- Holds a small obstacle sensor at the front of a warehouse vehicle, looking straight ahead.
- Datum: top of the steel floor, the vehicle's centreline, and the sensor's back face.
- Sensor: 50 mm wide, 28 mm high, 60 g, centred 52 mm above the floor. Its back has M4 threads 17 mm either side of the centre.
- Floor: M5 threads 22 mm behind the back face, 22 mm either side of the centreline.
- A scanner, 60 mm wide, is fitted later. Its front is 7 mm behind the sensor's back face, from 37 mm above the floor upward.
- A 50 N push by hand must not tilt the sensor by more than 0.5°.
- Indoor, dry; 200 a year.

One bend does the job: a foot on the floor and an upright behind the sensor. The foot runs backward, under the place of the scanner, so this bracket goes in first.

Only 7 mm lies between sensor and scanner. The 2.5 mm sheet and a 2.2 mm button head take 4.7 mm of it.

The width of 64 mm leaves 10 mm outside the floor screws. It also gives the stiffness: 50 N at 52 mm height tilts the upright by 50 x 52²/(2 x 210,000 x 83) = 0.004 rad. The foot, lifting between bend and screws, adds up to 50 x 52 x 22/(210,000 x 83) = 0.003 rad. Together that is 0.4°.

The upright ends level with the sensor's top, 66 mm above the floor. The holes are 5.5 mm in the foot and 4.5 mm in the upright, which leaves a little room to square the sensor up. The part is laser-cut from S355, bent with a 2.5 mm inside radius and zinc-plated.

CAD program (build123d, mm):

```python
"""Sensor bracket, drawn where it sits in the vehicle: x runs forward from the vehicle's middle, z up from the ground.
The brief's datum is at x = 469, y = 0, z = 29."""

import math
from build123d import *

SIDES = ENDS = (1, -1)  # left then right; front then rear
CLEAR = {3: 3.4, 4: 4.5, 5: 5.5, 6: 6.6, 8: 9, 10: 11}  # ISO 273 medium
FLOOR_Z, FLOOR_T = 24, 5
FLOOR_TOP = FLOOR_Z + FLOOR_T
EYE_X, EYE_Z, EYE = 469, 81, (50, 28, 20)
SHEET_T, BEND_R = 2.5, 2.5
SCANNER_FEET, EYE_FEET, CHARGE_FEET = [[(x, j * y) for j in SIDES] for x, y in ((381, 45), (447, 22), (-446, 46))]


def pair(centre, pitch, along_x=True):
    return [(centre[0] + i * pitch / 2 * along_x, centre[1] + i * pitch / 2 * (not along_x)) for i in ENDS]


def facing(point, z_dir, x_dir=None):
    return Plane(origin=point, z_dir=z_dir, x_dir=x_dir).location


def folded(points, t, r):
    """The section of a folded sheet, from the corners of its middle line."""
    with BuildSketch(mode=Mode.PRIVATE) as section:
        with BuildLine():
            FilletPolyline(*points, radius=r + t / 2)
            offset(amount=t / 2, kind=Kind.ARC, side=Side.BOTH)
        make_face()
        for tip, before in ((points[0], points[1]), (points[-1], points[-2])):
            with Locations(Location((*tip, 0), math.degrees(math.atan2(tip[1] - before[1], tip[0] - before[0])))):
                Rectangle(t, 1.2 * t, align=(Align.MIN, Align.CENTER), mode=Mode.SUBTRACT)
    return section.sketch


MID = SHEET_T / 2


def holes_across(x, points, d):
    """Holes along x through an upright at x; the points are (y, z)."""
    with Locations(*[facing((x, y, z), (1, 0, 0)) for y, z in points]):
        Cylinder(d / 2, 4 * SHEET_T, mode=Mode.SUBTRACT)


def holes_down(z, points, d):
    with Locations(*[(x, y, z) for x, y in points]):
        Cylinder(d / 2, 4 * SHEET_T, mode=Mode.SUBTRACT)


EYE_HOLES = pair((0, EYE_Z), 34)

x = EYE_X - MID
with BuildPart() as bracket:
    extrude(Plane.XZ * folded([(x - 28, FLOOR_TOP + MID), (x, FLOOR_TOP + MID), (x, EYE_Z + EYE[1] / 2)], SHEET_T, BEND_R), 32, both=True)
    holes_down(FLOOR_TOP, EYE_FEET, CLEAR[5])
    holes_across(x, EYE_HOLES, CLEAR[4])

result = bracket.part
```
